Each driven wheel of a small toy robot needs a tyre that grips smooth tables and floors. The wheel's rim is 9 mm across and 3 mm wide, with a 10.4 mm flange on its inner side and nothing on the outer, and the axle runs 6 mm above the floor. At rest about 0.13 N stands on each tyre, driving takes up to 0.1 N from it, and a child's lean presses it with 16 N; 400,000 are needed a year.

With 0.13 N on it and 0.1 N to pass on, the tread needs a friction near 0.8. A hard plastic rim would spin, so the tyre is natural rubber, pressed and cured in a mould with many cavities.

It is a plain ring, 12 mm across to suit the axle's height and 3 mm wide to fill the rim. Its bore is 8.7 mm, so it is stretched by 0.3 mm, or 3.4 %, and grips the rim without glue. The flange stops it on the inner side; on the outer side only this grip holds it.

Both edges of the tread are rounded by 0.6 mm. The mould parts where one rounding begins, so the flash lies at the edge of the running face. The ring is the same from both sides and cannot go on the wrong way.

CAD program (OpenSCAD, mm):

```openscad
// Tyre.

$fn = 96;

TYRE_D = 12;
TYRE_W = 3;
RIM_D = 9;
TYRE_STRETCH = 0.3;
EDGE_R = 0.6;

bore = (RIM_D - TYRE_STRETCH) / 2;

module tyre_profile() {
    hull() {
        translate([bore, 0])
            square([TYRE_D / 2 - EDGE_R - bore, TYRE_W]);
        for (z = [EDGE_R, TYRE_W - EDGE_R])
            translate([TYRE_D / 2 - EDGE_R, z])
                circle(r = EDGE_R);
    }
}

module tyre() {
    rotate_extrude()
        tyre_profile();
}

tyre();
```
